Two side plates a year each join a leg's hinge to a powered exoskeleton's rear waist frame, indoors, under up to 60 Nm twisting in the plate's plane. Measuring forward from the hinge's middle and up from the frame's lower edge, a 101.6 mm high corner angle starts at -112 and has 13 mm holes at (-80, 25.4) and (-80, 76.2); the hinge bracket brings 5 mm dowels at (±28, 28) and M5 screws at (±17, 8) and (±17, 54), a belt M5 screws at (-12, 23), (46, 23) and (70, 95), and a cable tie passes at (10, 70). The left plate also holds a switch box with M5 screws at (32, 74), (60, 74), (32, 94) and (60, 94), the right one a resistor with M4 screws at (23.5, 82) and (76.5, 82) and its guard with M3 screws at (20, 95) and (80, 69).

One drawing serves both sides: the plate is flat, every hole runs through, and it carries the hole patterns of both the switch box and the resistor. It is laser-cut from 6.35 mm 6061-T6, as high as the corner angle, and tumbled. Threads and dowel holes are made on the mill, because they need truer bores than a laser leaves.

The dowels take the twist: 60 Nm over 56 mm is 1.07 kN each, or 34 MPa on the plate's thickness. Their holes are 5.02 mm, a sliding fit, so the bracket can come off. The thickness also gives an M5 screw nearly eight turns of thread, so no nuts are needed on the pilot's side.

The front edge, at 85 mm, leaves 3.5 mm of metal beyond the foremost hole. Its corners are rounded to 8 mm, where a hand may brush them. A spare 6.5 mm hole stands beside the cable tie's.

The model, in OpenSCAD:

```openscad
// Side plate.

$fn = 96;

INCH = 25.4;
PLATE = INCH / 4;
CLEAR_12 = 13;
DOWEL = 5;
DOWEL_SLIP = DOWEL + 0.02;
eps = 0.01;

function pair(x, ys) = [for (y = ys, s = [-1, 1]) [s * x, y]];
function shifted(points, by) = [for (p = points) p + by];

WAIST_H = 4 * INCH;
WAIST_REAR = -112;
WAIST_FRONT = 85;
WAIST_ROWS = [INCH, 3 * INCH];
REAR_R = 2;
FRONT_R = 8;
SIDE_BOLT_Y = -80;
BELT_TIE = [10, 70];
SPARE_HOLE = [-6, 86];
TIE_HOLE = 6.5;
SHELL_X = 29;
SHELL_SIDE_SCREWS = [[-41, 23], [17, 23], [41, 95]];
HINGE_Z = 28;
BRACKET_SCREWS = pair(17, [26, -20]);
BRACKET_DOWELS = pair(28, [0]);
BRAKE_AT = [50, 82];
BRAKE_SCREWS = pair(26.5, [0]);
GUARD_POSTS = [[30, -13], [-30, 13]];
SWITCH_AT = [46, 88];
SWITCH_SCREWS = pair(14, [-14, 6]);

SIDE_BOLTS = [for (z = WAIST_ROWS) [SIDE_BOLT_Y, z]];
BELT_SCREWS = shifted(SHELL_SIDE_SCREWS, [SHELL_X, 0]);
// [thread, points]
SIDE_THREADS = [
    [3, shifted(GUARD_POSTS, BRAKE_AT)],
    [4, shifted(BRAKE_SCREWS, BRAKE_AT)],
    [5, concat(shifted(BRACKET_SCREWS, [0, HINGE_Z]), shifted(SWITCH_SCREWS, SWITCH_AT), BELT_SCREWS)],
];
SIDE_DOWELS = shifted(BRACKET_DOWELS, [0, HINGE_Z]);

module side_outline() {
    hull() {
        for (y = [REAR_R, WAIST_H - REAR_R])
            translate([WAIST_REAR + REAR_R, y]) circle(r = REAR_R);
        for (y = [FRONT_R, WAIST_H - FRONT_R])
            translate([WAIST_FRONT - FRONT_R, y]) circle(r = FRONT_R);
    }
}

// Round holes of diameter d through the plate at each point.
module drilled(d, points) {
    for (p = points)
        translate([p[0], p[1], -eps]) cylinder(d = d, h = PLATE + 2 * eps);
}

difference() {
    linear_extrude(height = PLATE) side_outline();
    drilled(CLEAR_12, SIDE_BOLTS);
    drilled(TIE_HOLE, [BELT_TIE, SPARE_HOLE]);
    for (thread = SIDE_THREADS)
        drilled(thread[0], thread[1]);
    drilled(DOWEL_SLIP, SIDE_DOWELS);
}
```
